Needed: 300 covers a year for three spur gears on the side of a robot's wrist. The cover keeps grease in, with liquid gasket on its joint, and also carries a hose clamp. The datum is the housing's flat face on the tilt axis, with x forward and y down.

- The face is bounded by arcs of 58 mm radius at (0, 0) and 42 mm at (96, 0), and their tangents.
- Gears, 54 mm across, stand at (0, 0), (48, -17) and (96, 0). With their end screws they reach 23.5 mm out.
- A bearing's outer ring, 85 mm across, lies flush with the face at (0, 0), and a 65 mm bearing carrier at (96, 0). Both must stay free endwise.
- M5 threads in the housing: (-35.4, ±35.4), (24, 44), (22, -45), (80, ±37).
- The clamp sits on the outside, on two M5 screws at (45, 28) and (59, 28).
- Grease must be changeable with the cover on.

The cover follows the housing's outline and is milled from 6061-T6 plate, 29 mm thick. At this number a casting would need a pattern and still have to be milled on its joint.

I cut three round pockets, 25 mm deep, instead of one large room. That clears the end screws by 1.5 mm and leaves a 4 mm floor. The two forward pockets are 58 mm across, 2 mm clear of the teeth, and the first is 78 mm. The metal left round them takes the six screws and the clamp's two threads, 12.5 mm deep, without opening the grease room.

A flat joint would press on the bearing ring and the carrier. So the face is relieved by 0.5 mm over both, 86 and 66 mm across, and seats only on the housing.

The screw heads are sunk 8 mm. An M6 port at each end lets new grease push the old out past the gears. The outer edge is chamfered 1 mm.

CAD program (CadQuery, mm):

```python
"""Gear cover."""

import math
import cadquery as cq

RELIEF = 0.5  # keeps a second face clear, so that a joint seats on one face only
PITCH = {3: 0.5, 4: 0.7, 5: 0.8, 6: 1, 8: 1.25, 10: 1.5, 12: 1.75, 16: 2, 20: 2.5, 24: 3}
TAP_DRILL = {3: 2.5, 4: 3.3, 5: 4.2, 6: 5, 8: 6.8, 10: 8.5, 12: 10.2, 16: 14, 20: 17.5, 24: 21}
CLEARANCE = {3: 3.4, 4: 4.5, 5: 5.5, 6: 6.6, 8: 9, 10: 11, 12: 13.5, 16: 17.5}
COUNTERBORE = {4: 8, 5: 10, 6: 11, 8: 15, 10: 18, 12: 20, 16: 26}
BEARINGS = {"6000": (10, 26, 8), "6001": (12, 28, 8), "6906": (30, 47, 9), "6813": (65, 85, 10), "6815": (75, 95, 10)}  # all with C3 clearance


def polar(radius, angle):
    return radius * math.cos(math.radians(angle)), radius * math.sin(math.radians(angle))


def egg(plane, radii, length):
    """Two circles, a length apart along X, and their common tangents."""
    turn = math.degrees(math.acos((radii[0] - radii[1]) / length))
    near, far = polar(radii[0], turn), polar(radii[1], turn)
    return (
        cq.Workplane(plane)
        .moveTo(*near)
        .threePointArc((-radii[0], 0), (near[0], -near[1]))
        .lineTo(length + far[0], -far[1])
        .threePointArc((length + radii[1], 0), (length + far[0], far[1]))
        .close()
    )


WRIST_PLUG = 6
CROSS_AHEAD = 96
IDLER_CENTRES = 1.5 * 34  # module and tooth count of the wrist gears
IDLER_AT = (CROSS_AHEAD / 2, -math.sqrt(IDLER_CENTRES ** 2 - (CROSS_AHEAD / 2) ** 2))
LEFT_CHEEK = (58, 42)
COVER_SCREWS = (polar(50, 135), polar(50, 225), (24, 44), (22, -45), (80, 37), (80, -37))
COVER_HIGH, COVER_DEEP = 29, 25
COVER_POCKETS = (((0, 0), 78), (IDLER_AT, 58), ((CROSS_AHEAD, 0), 58))
COVER_RELIEFS = ((0, BEARINGS["6813"][1]), (CROSS_AHEAD, BEARINGS["6813"][0]))
COVER_PORTS = ((-LEFT_CHEEK[0], 1), (CROSS_AHEAD + LEFT_CHEEK[1], -1))  # x of the port, and the way inward
HOSE_SCREWS = ((-7, 16), (7, 16))
COVER_CLAMP_AT = (52, 12)
COVER_CLAMP_THREADS = [(COVER_CLAMP_AT[0] + x, COVER_CLAMP_AT[1] + y) for x, y in HOSE_SCREWS]

cover = egg("XY", LEFT_CHEEK, CROSS_AHEAD).extrude(COVER_HIGH).faces(">Z").edges().chamfer(1)

for at, d in COVER_POCKETS:
    cover = cover.cut(cq.Workplane("XY", origin=(*at, 0)).circle(d / 2).extrude(COVER_DEEP))

for x, across in COVER_RELIEFS:
    cover = cover.cut(cq.Workplane("XY", origin=(x, 0, 0)).circle(across / 2 + RELIEF).extrude(RELIEF))

# The cover's screws, and the threads for the hose clamp
cover = (
    cover.faces(">Z").workplane(origin=(0, 0, COVER_HIGH))
    .pushPoints(COVER_SCREWS).cboreHole(CLEARANCE[5], COUNTERBORE[5], 8)
    .pushPoints(COVER_CLAMP_THREADS).hole(TAP_DRILL[5], 12.5 + 3 * PITCH[5])
    .pushPoints(COVER_CLAMP_THREADS).hole(5, 12.5)
)

# A flush thread for a small screw plug, and the bore on to the grease room
above = 2  # how far the metal may rise above the face
for x, inward in COVER_PORTS:
    start = (x - above * inward, 0, COVER_DEEP / 2)
    thread = cq.Workplane("YZ", origin=start).circle(WRIST_PLUG / 2).extrude((above + 8) * inward)
    bore = cq.Workplane("YZ", origin=start).circle(TAP_DRILL[WRIST_PLUG] / 2).extrude((above + 20) * inward)
    cover = cover.cut(thread).cut(bore)

result = cover
```
